Needed: 16,000,000 a year of a contact that joins an unstripped wire to a circuit board in a network jack. Lengths in mm from the board's face, positive toward the wire.
- Wire: solid copper, 0.40 to 0.64, insulation 1.0 to 1.3. It is punched in sideways and stops with its centre at about 10.6.
- Board: 0.8 thick, hole 1.0, soldered on the far side; the space there ends 1.5 from the board's near face.
- Plastic pocket: a slot 3.2 x 0.7 at the board, narrowing to 2.9 x 0.45 at its floor, 13.9 deep. The contact must stay in it by itself before soldering.
- Punching blow up to 150 N toward the board; the solder joint must not take it.
- 1.5 A; -40 to 80 °C.

The contact has to cut insulation and then press on the copper for years, so I stamp a fork from extra-hard phosphor bronze, 0.4 thick, and tin it after the die.

The slot is 0.32 wide, below the thinnest wire, and 8 long with a round end. That puts the wire 4.9 from the slot's end, where each tine is 1.34 wide. It yields at about 16 N (16 x 4.9 / 0.12 = 653 MPa). The thickest wire takes it there, and the thinnest still gets about 5 N. A funnel, 1.3 wide at its mouth, parts the insulation. The fork tapers to 2.3 at its tip, so the tines can spread inside the pocket.

Shoulders 3 wide bear on the board and take the blow: beside the 1.0 hole that is 150 / (2.0 x 0.4) = 188 MPa on the laminate. Barbs 3.26 wide bite about 0.04 a side into the slot. The 0.6 tail is pointed to find its hole and stands 0.3 past the board.

The model, in CadQuery:

```python
"""IDC contact. Lies flat, the fork toward +y; the origin is between the shoulders that bear on the board. Its barbs bite into the plastic pocket."""

import cadquery as cq

BOARD_Z = 13.7
TAIL_Z = 14.8
IDC_W = 3
IDC_T = 0.4
IDC_L = 13.7
IDC_TAIL = 0.6
FORK_SLOT, FORK_L, FORK_TIP, FUNNEL_W, FUNNEL_L = 0.32, 8, 2.3, 1.3, 1.1
BARB_W, BARB_Y = 3.26, (1, 2.2)
IDC_EDGE = [(IDC_TAIL / 2, 0), (IDC_W / 2, 0), (IDC_W / 2, BARB_Y[0] - 0.1), (BARB_W / 2, BARB_Y[0]), (IDC_W / 2, BARB_Y[1]),
            (IDC_W / 2, IDC_L - FORK_L), (FORK_TIP / 2, IDC_L)]


def mirrored(points):
    """The other half of a symmetric outline."""
    return [(-u, v) for u, v in reversed(points)]


throat, end = IDC_L - FUNNEL_L, BOARD_Z - TAIL_Z
side = [(IDC_TAIL / 4, end), (IDC_TAIL / 2, end + IDC_TAIL / 4), *IDC_EDGE, (FUNNEL_W / 2, IDC_L), (FORK_SLOT / 2, throat)]
idc = (
    cq.Workplane("XY")
    .polyline(side + mirrored(side))
    .close()
    .extrude(IDC_T)
    .moveTo(0, IDC_L)
    .slot2D(2 * FORK_L, FORK_SLOT, 90)
    .cutBlind(IDC_T)
)

result = idc
```
